This is the body of an air-cooled servo motor, 3,000 a year. Datum: rear end face and shaft axis; sizes in mm.
- Length 310. A shield centres in each end on a diameter of 172, 8 deep.
- M6 shield screws: front (±58, ±78) and (±78, ±58); rear (±58, ±78) and (88.5, ±46.5). A 4 mm dowel at (-88.5, -30) in each end.
- Steel stator stack, 170 across, from 82 to 262. It must resist 160 N m at 110 °C. A 4 mm dowel at 252 in the bottom wall sets its angle.
- M12 flange bolts at (±76, ±76) are tightened from behind.
- On top, 96 above the axis: a connector whose foot is 72 across and runs from 21.5 to 92. Centred at 57.5 are its M4 screws, ±13 along and ±31 across, and a 2 mm gasket 68.6 square. Its rim must touch metal. Leads pass up through a 47.6 x 41.6 sleeve centred at 51; an M5 earth screw sits at 82, -24.5 across.
- About 350 W of heat leaves through it.

The section never changes, so I extrude it in 6063-T6, which also carries heat well. A 192 mm square with its corners notched to 65 mm leaves 11 mm from each bolt's axis to the wall and keeps metal round the shield screws. That takes the 18 mm head of an M12 cap screw, turned by a hexagon key; a socket on a hexagon head would not fit. The outer edges are bevelled by 12 mm, and each side has two shallow grooves.

The seat is broached to 169.75 mm, 0.25 under the stack. Heated to 200 °C, the housing slips over; at 110 °C it is still 0.07 mm tight. A plain seat has no shoulder, so a groove of 174 mm just behind the stack takes a snap ring. Both 172 mm registers are turned from the seat, and a cone leads from each into the bore.

The gasket lies in a pocket 69 mm square and 1.6 deep, which squeezes it by 0.4 while the connector's rim stands on the metal behind it and on both sides; the front wall ends level with the pocket and rests on the gasket. A 10 mm land is left standing in the pocket for the earth screw.

The model, in FreeCAD:

```python
"""Housing. Extruded tube; z = 0 is its rear end.

Names that end in _X, but for BOX_SCREW_X, are places along the motor from its flange face, 17 ahead of the housing's front end;
less HOUSING_X they give z.
"""

import FreeCAD as App
import Part
from FreeCAD import Vector
from math import radians, sin, tan

LEAD = 0.5  # lead-in chamfers
SHRINK = 0.25  # the housing goes over the stator at 200 C, and is still 0.07 tight at 110 C
PITCH = {2.5: 0.45, 3: 0.5, 4: 0.7, 5: 0.8, 6: 1, 8: 1.25, 12: 1.75}
TAP_DRILL = {2.5: 2.05, 3: 2.5, 4: 3.3, 5: 4.2, 6: 5, 8: 6.8, 12: 10.2}
GASKET_BED_DEPTH = 1.6
SIDE = 192
HOUSING_L = 310
RIB_W, NOTCH_R, BEVEL, EDGE_R = 130, 10, 12, 0.6
GROOVE_AT, GROOVE_W, GROOVE_DEPTH = 39.5, 4.5, 4
REGISTER_D, REGISTER_L = 172, 8
SCREW_NEAR, SCREW_FAR = 58, 78
SIDE_SCREW = (88.5, 46.5)
FRONT_SCREWS = [(i * a, j * b) for a, b in ((SCREW_NEAR, SCREW_FAR), (SCREW_FAR, SCREW_NEAR)) for i in (1, -1) for j in (1, -1)]
REAR_SCREWS = FRONT_SCREWS[:4] + [(SIDE_SCREW[0], j * SIDE_SCREW[1]) for j in (1, -1)]
SHIELD_THREAD_L = 18
DOWEL_AT = (-SIDE_SCREW[0], -30)
DOWEL_D = 4
DOWEL_IN = 7
INDEX_DOWEL_X = -75  # a third one, in the bottom wall, clocks the stator
DOWEL_SEAT_D = DOWEL_D - 0.02
WINDOW_X, WINDOW_L, WINDOW_W, WINDOW_R = -276, 48, 42, 9  # way for the leads
EARTH_X, EARTH_Y, EARTH_THREAD_L = -245, -24.5, 8.8
EARTH_LAND_D = 10
GASKET_BED_W, GASKET_BED_R = 69, 4  # a shallow pocket under the power connector, whose rim stands on the bare metal behind and beside it
FLANGE_T = 17
HOUSING_X = -FLANGE_T - HOUSING_L
SHEET_T, SHEETS = 0.5, 360
STACK_L = SHEET_T * SHEETS
STACK_FRONT_X = -65
STACK_X = STACK_FRONT_X - STACK_L
STATOR_D = 170
CLIP_GROOVE_W = 1.6
CLIP_GROOVE_D = {35: 33, 30: 28.6, 48: 50.5, STATOR_D: 174}  # DIN 471, DIN 472 and the stator's rings
BOX_X = -269.5
BOX_SCREW_X = 13
BOX_SCREW_Y = 31
BOX_THREAD_L = 9
BOX_SCREWS = [(i * BOX_SCREW_X, j * BOX_SCREW_Y) for i in (-1, 1) for j in (1, -1)]


def slope(angle):
    return tan(radians(angle))


def turned(profile):
    """The solid that a closed profile sweeps about Z."""
    points = [Vector(r, 0, z) for r, z in profile]
    face = Part.Face(Part.makePolygon(points + points[:1]))
    return face.revolve(Vector(0, 0, 0), Vector(0, 0, 1), 360)


def drill_depth(d, thread_l):
    return thread_l + 2 * PITCH[d]


def drilled(d, depth):
    """A blind hole down from z = 0, with the drill's point."""
    return turned([(0, 1), (d / 2, 1), (d / 2, -depth), (0, -depth - d / 2 / slope(59))])


def tapped(d, thread_l):
    """A blind tapped hole down from z = 0: the thread, plain at its major diameter, then the core hole."""
    core, depth = TAP_DRILL[d] / 2, drill_depth(d, thread_l)
    return turned([(0, 1), (d / 2, 1), (d / 2, -thread_l), (core, -thread_l), (core, -depth), (0, -depth - core / slope(59))])


def facing(shape, origin, way):
    """The shape moved to origin, with its z axis turned to way."""
    placement = App.Placement(Vector(*origin), App.Rotation(Vector(0, 0, 1), Vector(*way)))
    return shape.transformed(placement.toMatrix())


def rounded(corners):
    """The face within a closed outline; corners: (point, radius)."""
    arcs = []
    for i, (point, radius) in enumerate(corners):
        back = (corners[i - 1][0] - point).normalize()
        ahead = (corners[(i + 1) % len(corners)][0] - point).normalize()
        half = back.getAngle(ahead) / 2
        reach = radius / tan(half)
        middle = (back + ahead).normalize() * (radius / sin(half) - radius)
        arcs.append((point + back * reach, point + middle, point + ahead * reach))
    edges = []
    for i, arc in enumerate(arcs):
        edges.append(Part.Arc(*arc).toShape())
        edges.append(Part.LineSegment(arc[2], arcs[(i + 1) % len(arcs)][0]).toShape())
    return Part.Face(Part.Wire(edges))


def housing_section():
    """The square with its four corners notched, so that a key reaches the flange's bolts."""
    face, rib = SIDE / 2, RIB_W / 2
    floor = face - GROOVE_DEPTH
    near, far = GROOVE_AT - GROOVE_W / 2, GROOVE_AT + GROOVE_W / 2
    upper = [(face, near), (floor, near), (floor, far), (face, far), (face, rib - BEVEL), (face - BEVEL, rib)]
    lower = [(x, -y) for x, y in reversed(upper)]
    side = [(Vector(x, y, 0), EDGE_R) for x, y in lower + upper] + [(Vector(rib, rib, 0), NOTCH_R)]
    corners = []
    for i in range(4):
        turn = App.Rotation(Vector(0, 0, 1), 90 * i)
        corners += [(turn.multVec(point), radius) for point, radius in side]
    return rounded(corners)


def pocket(z, length, width, radius, depth):
    """A rounded pocket into the top wall, its length along Z."""
    signs = ((-1, -1), (1, -1), (1, 1), (-1, 1))
    corners = [(Vector(i * width / 2, SIDE / 2, z + j * length / 2), radius) for i, j in signs]
    return rounded(corners).extrude(Vector(0, -depth, 0))


HOUSING_BORE = STATOR_D - SHRINK
HOUSING_MOUTH = [(REGISTER_D / 2 + LEAD, 0), (REGISTER_D / 2, 3 * LEAD), (REGISTER_D / 2, REGISTER_L + 1), (REGISTER_D / 2 - 4, REGISTER_L + 9)]

housing = housing_section().extrude(Vector(0, 0, HOUSING_L))

cuts = [
    Part.makeCylinder(HOUSING_BORE / 2, HOUSING_L),
    turned([(0, 0), *HOUSING_MOUTH, *[(r, HOUSING_L - z) for r, z in HOUSING_MOUTH[::-1]], (0, HOUSING_L)]),
    Part.makeCylinder(CLIP_GROOVE_D[STATOR_D] / 2, CLIP_GROOVE_W, Vector(0, 0, STACK_X - HOUSING_X - CLIP_GROOVE_W)),
]
for z, way, screws in ((HOUSING_L, 1, FRONT_SCREWS), (0, -1, REAR_SCREWS)):
    for x, y in screws:
        cuts.append(facing(tapped(6, SHIELD_THREAD_L), (x, y, z), (0, 0, way)))
    cuts.append(facing(drilled(DOWEL_SEAT_D, DOWEL_IN + 2), (*DOWEL_AT, z), (0, 0, way)))
cuts.append(Part.makeCylinder(DOWEL_SEAT_D / 2, SIDE / 8, Vector(0, -SIDE / 2, INDEX_DOWEL_X - HOUSING_X), Vector(0, 1, 0)))

gasket_bed = pocket(BOX_X - HOUSING_X, GASKET_BED_W, GASKET_BED_W, GASKET_BED_R, GASKET_BED_DEPTH)
earth_land = Part.makeCylinder(EARTH_LAND_D / 2, GASKET_BED_DEPTH, Vector(EARTH_Y, SIDE / 2, EARTH_X - HOUSING_X), Vector(0, -1, 0))
cuts.append(gasket_bed.cut(earth_land))
cuts.append(pocket(WINDOW_X - HOUSING_X, WINDOW_L, WINDOW_W, WINDOW_R, SIDE / 8))
for x, y in BOX_SCREWS:
    cuts.append(facing(tapped(4, BOX_THREAD_L), (y, SIDE / 2 - GASKET_BED_DEPTH, BOX_X + x - HOUSING_X), (0, 1, 0)))
cuts.append(facing(tapped(5, EARTH_THREAD_L), (EARTH_Y, SIDE / 2, EARTH_X - HOUSING_X), (0, 1, 0)))

for tool in cuts:
    housing = housing.cut(tool)

result = housing
Part.show(result)
```
